Design the moving bracket that lifts a robot's turning shaft.
- Datum: shaft axis; x forward, z up from the underside of the bearing cup.
- Rail block: face at x 47, centre z 52, four M3 on 25 × 25 mm.
- Ball screw at x 27: nut body 18 mm, flange seat at z 12, four M4 on a 27 mm circle. The nut must find its own centre before tightening.
- Shaft foot: a cup 28 mm across and 9 mm high must float 0.75 mm each way. A spring ring, 20 to 23.8 mm across, presses on it from a roof at z 9.6. The 16 mm shaft passes up through. A plate below takes four M3 on 26 × 26 mm.
- Stops meet it at x 39 to 46: from below at z 0, from above through a 3 mm pad at z 73.
- Also attached: a sensor flag (two M3 at y 8 and 14, z 52, facing rearward) and a tube holder (two M3 at y ±4.5, z 6, rear end x -25).
- Load: 700 N at the screw in a stall. Clean room; 60 yearly.

The nut, the foot bearing and the rail block sit on two faces at right angles, so the natural shape is an L: a shelf 12 mm thick and a back 8 mm thick, both 35 mm wide. It is milled from 6061-T6, light because it moves.

In a stall against the upper stop the force runs from the screw up through the back, 16 mm off its middle: 700 × 16 = 11.2 N m. Just above the shelf that gives 30 MPa of bending and 2.5 MPa of compression. At the lower block screws it stays under 55 MPa.

The nut bore is 19 mm for an 18 mm body, so the nut can centre itself on the screw. The foot pocket is 29.5 mm wide and 9.6 mm deep. Its roof keeps an 18.5 mm hole, wide enough for the shaft and narrow enough to back the spring. Block screws are sunk 4 mm into the back. The rear corners are rounded to 6 mm.

CAD program (OpenSCAD, mm):

```openscad
// Carriage. A shelf for the ball nut and the shaft's foot bearing, on a back that is screwed to the rail block.

$fn = 96;
eps = 0.01;

UP = [0, 0, 0];
FRONT = [0, 90, 0];

// M3
SIZE = 3;
PITCH = 0.5;
CLEAR = 3.4;
COUNTERBORE = 6.5;
THREAD_DEPTH = 7;

DRILL_POINT = 0.3;
LEAD_IN = 0.5;
AXIS_X = -57;
AXIS_Y = -10;
UPRIGHT_X = 12;
UPRIGHT_T = 14;
UPRIGHT_REAR = UPRIGHT_X - UPRIGHT_T / 2;
RAIL_X = UPRIGHT_REAR + 1;
BLOCK_Z = 131;
BLOCK_H = 16;
BLOCK_HOLES = 25;
CARRIAGE_Z = 79;
CARRIAGE_W = 35;
CARRIAGE_H = 73;
SHELF_H = 12;
SHELF_TAIL = 25;
BACK_T = 8;
BACK_FRONT = RAIL_X - BLOCK_H;
BACK_REAR = BACK_FRONT - BACK_T;
BACK_FILLET = 0.5;
BACK_SINK = 4;
SCREW_X = -30;
BALL_NUT_D = 18;
BALL_NUT_PCD = 27;
BALL_NUT_BORE = BALL_NUT_D + 1;
FOOT_BEARING = [12, 24, 6];
FOOT_CUP_D = 28;
FOOT_LIP_T = 2;
FOOT_ROOF_D = 18.5;
FOOT_CORNER_R = 6;
FOOT_FLOAT = 0.75;  // the foot bearing only lifts: its cup finds the shaft's axis within this much each way
FOOT_SPRING_H = 1.6;
FOOT_POCKET = [FOOT_BEARING[0], FOOT_CUP_D + 2 * FOOT_FLOAT, FOOT_LIP_T + FOOT_BEARING[2] + FOOT_SPRING_H];
FOOT_RETAINER_HOLES = [26, 26];
LIFT_FLAG_SCREW_Y = [-2, 4];
GUIDE_HOLES = [-4.5, 4.5];

function polar(radius, angle) = [radius * cos(angle), radius * sin(angle)];

function corners(length, width) =
    [for (u = [-1, 1], v = [-1, 1]) [u * length / 2, v * width / 2]];

BALL_NUT_HOLES = [for (angle = [60, 120, 240, 300]) polar(BALL_NUT_PCD / 2, angle)];

back = [BACK_REAR - AXIS_X, BACK_FRONT - AXIS_X];
screw = SCREW_X - AXIS_X;
block = BLOCK_Z - CARRIAGE_Z;

module drill(points, way, diameter, depth) {
    for (point = points)
        translate(point) rotate(way)
            translate([0, 0, -eps]) cylinder(d = diameter, h = depth + eps);
}

// Revolves a closed outline of [diameter, height] about z.
module turn(profile) {
    rotate_extrude() polygon([for (p = profile) [p[0] / 2, p[1]]]);
}

// Blind threads, drilled three pitches deeper, that end in the drill's point.
module tap(points, way) {
    core = SIZE - PITCH;
    depth = THREAD_DEPTH + 3 * PITCH;
    for (point = points)
        translate(point) rotate(way)
            turn([
                [0, -eps], [SIZE, -eps], [SIZE, THREAD_DEPTH], [core, THREAD_DEPTH],
                [core, depth], [0, depth + DRILL_POINT * core]
            ]);
}

module counterbore(points, way, depth, through) {
    drill(points, way, CLEAR, through + eps);
    drill(points, way, COUNTERBORE, depth);
}

// A seat on the z axis with a lead-in at its mouth, and a shoulder from its floor to the far face.
module bearing_seat(seat, depth, far, lip) {
    turn([
        [0, -eps], [seat + 2 * LEAD_IN, -eps], [seat + 2 * LEAD_IN, 0], [seat, LEAD_IN],
        [seat, depth], [lip, depth], [lip, far + eps], [0, far + eps]
    ]);
}

module side() {
    offset(r = -BACK_FILLET) offset(delta = BACK_FILLET)
        polygon([
            [-SHELF_TAIL, 0], [back[1], 0], [back[1], CARRIAGE_H],
            [back[0], CARRIAGE_H], [back[0], SHELF_H], [-SHELF_TAIL, SHELF_H]
        ]);
}

module plan() {
    hull() {
        for (v = [-1, 1])
            translate([-SHELF_TAIL + FOOT_CORNER_R, v * (CARRIAGE_W / 2 - FOOT_CORNER_R)])
                circle(r = FOOT_CORNER_R);
        translate([0, -CARRIAGE_W / 2]) square([back[1] + 1, CARRIAGE_W]);
    }
}

module body() {
    intersection() {
        rotate([90, 0, 0]) linear_extrude(CARRIAGE_W + 2, center = true) side();
        translate([0, 0, -1]) linear_extrude(CARRIAGE_H + 2) plan();
    }
}

difference() {
    body();
    bearing_seat(FOOT_POCKET[1], FOOT_POCKET[2], SHELF_H, FOOT_ROOF_D);
    drill([for (p = corners(FOOT_RETAINER_HOLES[0], FOOT_RETAINER_HOLES[1])) [p[0], p[1], 0]], UP, 3, SHELF_H + eps);
    drill([[screw, 0, 0]], UP, BALL_NUT_BORE, SHELF_H + eps);
    drill([for (p = BALL_NUT_HOLES) [screw + p[0], p[1], 0]], UP, 4, SHELF_H + eps);
    counterbore([for (p = corners(BLOCK_HOLES, BLOCK_HOLES)) [back[0], p[0], block + p[1]]], FRONT, BACK_SINK, BACK_T);
    drill([for (y = LIFT_FLAG_SCREW_Y) [back[0], y - AXIS_Y, block]], FRONT, 3, BACK_T + eps);
    tap([for (y = GUIDE_HOLES) [-SHELF_TAIL, y, SHELF_H / 2]], FRONT);
}
```
